A clamp strap holds down the rim of a machine base. Its front end presses on the rim, a screw pulls it down in the middle, and this part supports its heel. Datum: the screw's axis on the mounting plate; "behind" is away from the base.

- The strap is 48 mm wide and lies level with its underside 26 mm above the plate. Its underside ends 32.7 mm behind the screw; from there its end face steps back by 2 mm for every 6 mm of height.
- The heel presses down with up to 12 kN, from an M10 screw tightened to 20 kN.
- The support should also take straps at other heights, in 6 mm steps up to 80 mm.
- An 8 mm dowel stands 8 mm out of the plate, 47 mm behind the screw and 11 mm to one side.
- A spare M10 hole 20 mm behind the screw stays free.
- Damp surroundings; 400 a year.

I make it a staircase: nine treads from 26 to 74 mm high, each riser 6 mm and each run 2 mm to match the strap's end, with a 16 mm land on top at 80 mm. The lowest tread is 3 mm deep and runs from 30 to 33 mm behind the screw, so the strap's heel lies on 2.7 mm of it.

On its dowel the block takes this strap at 26 mm only. One step up, the tread starts 33 mm behind the screw and the heel misses it by 0.3 mm; at 80 mm it misses the land by 16.3 mm. A slot over the dowel would let the block slide forward to meet it, but at 80 mm that takes 18 mm and puts the front face 12 mm behind the screw, over the spare hole. So the block stays put, and I ask the strap's designer to make the straps for other heights 2 mm longer behind the screw for each step, with the same stepped end: 34.7 mm at 32 mm, and up to 50.7 mm at 80 mm. Each then lies on 1.7 mm, at 12,000 / (1.7 x 40) = 176 MPa, which C45 still carries.

The block is 55 mm wide and centred on the dowel, 11 mm aside, so about 40 mm of the strap's width bears. That makes 12,000 / (2.7 x 40) = 111 MPa, which C45 carries without denting. Soft aluminium would leave little reserve on so narrow an edge.

The front face stays 30 mm behind the screw, clear of the spare hole. A blind hole underneath, 8.1 mm wide and 10 mm deep, drops over the dowel without bottoming.

Bright flat bar, cut to length, needs only the steps milled and the hole drilled. It is tumbled to take off the burrs, then zinc plated.

The part in CadQuery (millimetres):

```python
"""Step block.

x = 0 is the screw's axis, and x points toward the base; y = 0 is the block's middle, 11 mm aside of the screw;
z = 0 is the lowest tread, 26 mm above the mounting plate.
"""

import cadquery as cq

BASE_RIM = 26
# the lowest tread is level with the base's rim; first: the riser behind it
STEPS_RISE, STEPS_RUN, STEPS_COUNT, STEPS_FIRST = 6, 2, 9, -33
STEP_BLOCK_WIDTH, STEP_BLOCK_TOP, STEP_BLOCK_LEDGE = 55, 16, 3
BLOCK_PIN_X, BLOCK_PIN_HOLE, BLOCK_PIN_DEPTH = -47, 8.1, 10  # a dowel like the base's locates the block
STEP_BLOCK_BACK = STEPS_FIRST - (STEPS_COUNT - 1) * STEPS_RUN - STEP_BLOCK_TOP
STEP_BLOCK_FRONT = STEPS_FIRST + STEP_BLOCK_LEDGE


def risers(count):
    """The foot of each riser, from the lowest up, as (x, height over the base's rim)."""
    return [(STEPS_FIRST - k * STEPS_RUN, k * STEPS_RISE) for k in range(count)]


profile = [(STEP_BLOCK_BACK, -BASE_RIM), (STEP_BLOCK_FRONT, -BASE_RIM), (STEP_BLOCK_FRONT, 0)]
for x, z in risers(STEPS_COUNT):
    profile += [(x, z), (x, z + STEPS_RISE)]
profile.append((STEP_BLOCK_BACK, STEPS_COUNT * STEPS_RISE))

result = (
    cq.Workplane("XZ")
    .polyline(profile)
    .close()
    .extrude(STEP_BLOCK_WIDTH / 2, both=True)
    .faces("<Z")
    .workplane(origin=(BLOCK_PIN_X, 0, -BASE_RIM))
    .hole(BLOCK_PIN_HOLE, BLOCK_PIN_DEPTH)
)
```
